- This panel closes the rear of a robot's base and holds its two cable connectors.
- Datum: centreline of the base's upright rear face, heights from the table, mm.
- Base: opening 94 wide, from 29 to 140 high; M4 threads at ±53, heights 25, 128 and 150. The flat face is usable to ±60 and from 17 to 159 high. A gasket lies between.
- Connectors: two size 10B bulkhead housings, upright. Each needs an opening of 35 × 66 and four M4 screws on 32 × 83, with a flange 4 thick. Their locking levers are 47 wide.
- There is no reaching behind the panel once it is on.
- Loads: plugging, unplugging and tugs on two heavy cables.
- Coolant splashes on the outside.
- Quantity: 1,000 a year.

Two stiff cables pull on this panel, and the housing screws have to be driven from outside with no nuts behind. The panel therefore carries the threads itself. I make it 4 mm thick in S235: that gives an M4 screw 4 / 0.7 = 5.7 turns, where 2 mm sheet would give fewer than three.

It is a flat piece, laser cut, tapped and painted, with no tooling. The outline is 116 × 138 mm, which leaves 10 mm or more round the base's opening for the gasket.

The two 35 × 66 windows stand with their centres 52 mm apart, so the 47 mm levers pass each other with 5 mm to spare. Their centres are 77 mm up. All eight housing screws then fall inside the base's opening, and their tips meet no metal. Six 4.5 mm holes take the panel screws.

The part in CadQuery (millimetres):

```python
"""Connector plate."""

import cadquery as cq

CLEARANCE = {3: 3.4, 4: 4.5, 5: 5.5, 6: 6.6, 8: 9, 10: 11}
CONNECTOR_APART = 52
CONNECTOR_HEIGHT = 77
CONNECTOR_PLATE_T = 4


def grid(us, vs):
    return [(u, v) for u in us for v in vs]


def oblong(u0, u1, v0, v1, r, thickness):
    return (
        cq.Workplane("XY")
        .center((u0 + u1) / 2, (v0 + v1) / 2)
        .rect(u1 - u0, v1 - v0)
        .extrude(thickness)
        .edges("|Z")
        .fillet(r)
    )


def discs(d, points, thickness):
    return cq.Workplane("XY").pushPoints(points).circle(d / 2).extrude(thickness)


PANEL_SCREWS = grid((-53, 53), (25, 128, 150))
PANEL = oblong(-58, 58, 19, 157, 4, CONNECTOR_PLATE_T)
CONNECTORS = grid((-CONNECTOR_APART / 2, CONNECTOR_APART / 2), [CONNECTOR_HEIGHT])
HOUSING_SCREWS = grid((-16, 16), (-41.5, 41.5))
CONNECTOR_HOLES = [(u + a, v + b) for u, v in CONNECTORS for a, b in HOUSING_SCREWS]

windows = [oblong(u - 17.5, u + 17.5, v - 33, v + 33, 2, CONNECTOR_PLATE_T) for u, v in CONNECTORS]

result = (
    PANEL
    .cut(discs(CLEARANCE[4], PANEL_SCREWS, CONNECTOR_PLATE_T))
    .cut(discs(4, CONNECTOR_HOLES, CONNECTOR_PLATE_T))
)
for window in windows:
    result = result.cut(window)
```
